- Two of these parts, one each side, hold the front pivot of a lift link above a truck's deck. A truck has two such links, so four of these parts. One shape should serve every position.
- Datum: pivot axis, 210 mm above the deck's top face.
- Pin: 20 mm, kept from turning by a 4 mm spring pin 15.5 from the axis. The link swings 17° up and down between the two parts.
- Link force: 3.4 kN at most, nearly level, toward the front, shared by the two.
- Two M12 × 1 proximity switches watch the link, 64 behind the axis, 38 above and below it.
- An electrical plate bolts to the side with two M6 screws, 29 in front of the axis, 30 and 170 above the deck.
- Room: 140 behind the axis, 130 above it.
- The frame is too large to mill once welded. 480 a year.

Each plate takes 1.7 kN at 210 mm above its weld. With a foot 122 mm long and 10 thick, the stress is 357 N m / 24,800 mm³ = 14 MPa, so the fittings set the outline, not the load.

The front edge lies 40 mm before the axis, 11 beyond the M6 holes. The rear edge lies 82 behind it and the top 58 above, which leaves 12 and 14 mm of steel round the upper switch. The top slopes down toward the front, and a 60 mm hole opens the middle.

It is laser-cut from S355. The threads for switches and screws are cut in the loose plate, since the finished frame is awkward to hold. Only the pin's bore waits: it is reamed through both plates in line after welding, which takes out the weld's distortion. All four plates carry every hole, so there is one part to stock. The spring pin's hole sits below the bore.

The part in FreeCAD (millimetres):

```python
"""Tower, in side view: the solid's x, named y below, runs rearward from the truck's front face; its y, named z below, runs up from the floor. The pivot's axis lies at (233.9, 460)."""

import math
import FreeCAD as App
import Part
from FreeCAD import Vector

DECK_Z = 238
DECK_T = 12
DECK_TOP = DECK_Z + DECK_T
LUG_T = 10
LIFT = 120
ARM = 207
LINK_TOP_AT = (432, 520)
PIN_D = 20
LOCK_OFF = 5.5
LOCK_D = 4
LEAD_IN = 0.5
PLATE_SCREWS = [(205, 280), (205, 420)]
SENSOR_D = 12
SIDES = (-1, 1)


def polar(r, degrees, centre=(0, 0)):
    return centre[0] + r * math.cos(math.radians(degrees)), centre[1] + r * math.sin(math.radians(degrees))


def lock_hole(plate, at=(0, 0), d=PIN_D):
    """The hole for the spring pin beside a pin's bore."""
    return LOCK_D, polar(d / 2 + LOCK_OFF, LOCK_ANGLE[plate], at)


ARM_ANGLE = math.degrees(math.asin(LIFT / 2 / ARM))
LINK_PIVOT_AT = polar(-ARM, ARM_ANGLE, LINK_TOP_AT)
LIFT_SWITCH_AT = [(LINK_PIVOT_AT[0] + 64, LINK_PIVOT_AT[1] + 38 * s) for s in SIDES]  # the link's edge reaches each just before the end of its swing
LOCK_ANGLE = dict(cheek=60, tower=-90, link_lug=0, lever=45, pivot=-30, horn=0, rocker=180, cylinder_lug=90, rib=0, entry=90)  # where each plate has its spring pin


def outline(*points):
    """A polygon; a third number rounds that corner."""
    corners = [Vector(p[0], p[1], 0) for p in points]
    arcs = []
    ends = []  # where the outline enters and leaves each corner
    for i, p in enumerate(points):
        corner = corners[i]
        if len(p) > 2:
            r = p[2]
            back = (corners[i - 1] - corner).normalize()
            ahead = (corners[(i + 1) % len(corners)] - corner).normalize()
            half = back.getAngle(ahead) / 2
            start = corner + back * (r / math.tan(half))
            end = corner + ahead * (r / math.tan(half))
            middle = corner + (back + ahead).normalize() * (r / math.sin(half) - r)
            arcs.append(Part.Arc(start, middle, end).toShape())
            ends.append((start, end))
        else:
            arcs.append(None)
            ends.append((corner, corner))
    edges = []
    for i, arc in enumerate(arcs):
        if arc:
            edges.append(arc)
        edges.append(Part.LineSegment(ends[i][1], ends[(i + 1) % len(ends)][0]).toShape())
    return Part.Face(Part.Wire(edges))


def pinned_plate(shape, t, reamed=(), plain=()):
    """A plate about its middle plane. reamed: (diameter, place) of bores with a lead-in; plain: of other holes."""
    plate = shape.translated(Vector(0, 0, -t / 2)).extrude(Vector(0, 0, t))
    for d, at in [*reamed, *plain]:
        plate = plate.cut(Part.makeCylinder(d / 2, 2 * t, Vector(*at, -t)))
    for d, at in reamed:
        plate = plate.cut(Part.makeCone(d / 2, d / 2 + LEAD_IN, LEAD_IN, Vector(*at, t / 2 - LEAD_IN)))
    return plate


y, z = LINK_PIVOT_AT
shape = outline((y - 40, DECK_TOP), (y + 82, DECK_TOP), (y + 82, z + 58, 14), (y + 40, z + 58, 20), (y - 40, z + 22, 30))

result = pinned_plate(shape, LUG_T, [(PIN_D, LINK_PIVOT_AT)], [*((SENSOR_D, at) for at in LIFT_SWITCH_AT), *((6, at) for at in PLATE_SCREWS), (60, (y + 25, 340)), lock_hole("tower", LINK_PIVOT_AT)])
Part.show(result)
```
